A port in the side of a pump's iron centre plate leads to the suction passage and is opened only for priming or to connect a return pipe; this part keeps it closed. The port is M18 x 1.5 to ISO 6149, with 14.5 mm of full thread and a 19.8 mm mouth in a milled flat, and is sealed by a 15.3 x 2.2 O-ring in its cone. A spanner must reach the part from outside, where 25 mm is free above the flat and mud and washing get at it. Pressure is near atmospheric, and 3,000 are needed each year.

With almost no pressure to hold, ease of cutting decides the material: free-cutting steel 11SMnPb30, turned and threaded from bar, the hexagon milled, then zinc plated against the weather.

The head is 24 mm across flats, so its face covers the 19.8 mm mouth and seats on the flat all round. It is 8 mm high, enough for an ordinary spanner.

Under the head, a neck 15.7 mm across and 2.5 mm long holds the O-ring, which is stretched slightly on to it and stays there when the plug is out. The neck also gives the threading tool its run-out. The shank is 12.5 mm long, less than the port's full thread, so the head always seats before the thread ends. A 1 mm chamfer starts the thread.

The part in CadQuery (millimetres):

```python
"""Plug."""

from math import radians, sqrt, tan
import cadquery as cq

LEAD = 0.5  # lead-in chamfers
OUTLET = dict(thread=18, pitch=1.5, full=14.5, spot=30, mouth=19.8, cone=2.4, throat=12)
PLUG_AF = 24
PLUG_HEAD = 8
PLUG_L = 12.5
PLUG_NECK_D = 15.7
PLUG_NECK_W = 2.5
HEX_LAND, HEX_CHAMFER = 0.2, 30


def hexagon(af, height):
    """A hexagon on z = 0, its corners turned off on both faces."""
    corner, flat = af / sqrt(3) + 0.1, af / 2 - HEX_LAND
    drop = (corner - flat) * tan(radians(HEX_CHAMFER))
    turned = (
        cq.Workplane("XZ")
        .polyline([(0, 0), (flat, 0), (corner, drop), (corner, height - drop), (flat, height), (0, height)])
        .close()
        .revolve(360, (0, 0, 0), (0, 1, 0))
    )
    return cq.Workplane("XY").polygon(6, 2 * af / sqrt(3)).extrude(height).intersect(turned)


neck = cq.Workplane("XY").circle(PLUG_NECK_D / 2).extrude(-PLUG_NECK_W)
thread = (
    cq.Workplane("XY", origin=(0, 0, -PLUG_L))
    .circle(OUTLET["thread"] / 2)
    .extrude(PLUG_L - PLUG_NECK_W)
    .faces("<Z")
    .edges()
    .chamfer(2 * LEAD)
)

result = hexagon(PLUG_AF, PLUG_HEAD).union(neck).union(thread)
```
